A servo horn presses on top of this part to lower a robot's pen, against two springs. The datum is the pen's axis in the top face. Two 3 mm rods hang from the part, 2 mm behind the axis and 10 mm either side, with 4.2 mm springs round them that bear 4 mm below the top. The horn slides across the top 6 to 7.5 mm behind the axis, with 1.7 N in use and 17 N if the servo stalls. A fixed shelf lies 14 mm below the top face, and the travel must end after 6 mm. The pen, 8.2 mm over its corners, passes through freely. Its holder, 12.4 mm wide, rises to 1.8 mm below the top, and has a boss that begins 3.6 mm ahead of the axis. A fixed wall stands 8.3 mm behind. Ten a year, indoors.

The plate must push the rods while the pen and its holder stay free to move. It is 4 mm thick and 27 mm wide, with a 9 mm hole for the pen and a 13.2 mm groove underneath. The groove leaves 1.8 mm of skin, under which the holder can rise.

The depth is 11.2 mm, which clears the wall behind and the boss in front. There the pen hole breaks through the edge, so a 7 mm mouth removes the thin points.

Two feet at the back reach 8 mm below the top face. They land on the shelf after 14 - 8 = 6 mm and take the servo's stall load close to the horn.

The rods are glued into blind seats 3.1 mm wide and 3 mm deep. I print the part solid in PLA on its top face: the horn then slides on the smooth side, and groove and feet need no support.

The model, in CadQuery:

```python
"""Push plate. Origin on the pen's axis, in the top face. The collar's upper sleeve rises into the groove of its underside."""

import cadquery as cq

SHELF_TOPS = (78, 105)
PEN_X = 57
ROD_X = 55
ROD_Y = 10
ROD_SEAT = 3
ROD_SEAT_D = 3.1
PUSH_TRAVEL = 6
PUSH_TOP = 119
COLLAR_X0 = 49
COLLAR_X1 = 60.6
COLLAR_W = 27
COLLAR_T = 4
SLEEVE_W = 12.4
PUSH_SKIN, PUSH_BORE, PUSH_MOUTH, PUSH_GAP = 1.8, 9, 7, 0.4  # the push plate clears pen and collar
STOP_T, STOP_W = 2.5, 4  # its two feet land on the upper shelf
SPRING_L = PUSH_TOP - COLLAR_T - SHELF_TOPS[1]

back, deep, groove = COLLAR_X0 - PEN_X, COLLAR_X1 - COLLAR_X0 - PUSH_GAP, SLEEVE_W + 2 * PUSH_GAP

plate = (
    cq.Workplane("XY")
    .moveTo(back + deep / 2, 0)
    .rect(deep, COLLAR_W)
    .extrude(-COLLAR_T)
    .moveTo(back + STOP_T / 2, 0)
    .rect(STOP_T, groove + 2 * STOP_W)
    .extrude(-(COLLAR_T + SPRING_L - PUSH_TRAVEL))
)
channel = (
    cq.Workplane("XY", origin=(0, 0, -PUSH_SKIN))
    .moveTo(back + deep / 2, 0)
    .rect(deep, groove)
    .extrude(-SPRING_L)
)
bore = cq.Workplane("XY").circle(PUSH_BORE / 2).extrude(-COLLAR_T)
mouth = cq.Workplane("XY").moveTo(deep / 2, 0).rect(deep, PUSH_MOUTH).extrude(-PUSH_SKIN)
seats = (
    cq.Workplane("XY", origin=(ROD_X - PEN_X, 0, -COLLAR_T))
    .pushPoints([(0, -ROD_Y), (0, ROD_Y)])
    .circle(ROD_SEAT_D / 2)
    .extrude(ROD_SEAT)
)

result = plate.cut(channel).cut(bore).cut(mouth).cut(seats)
```
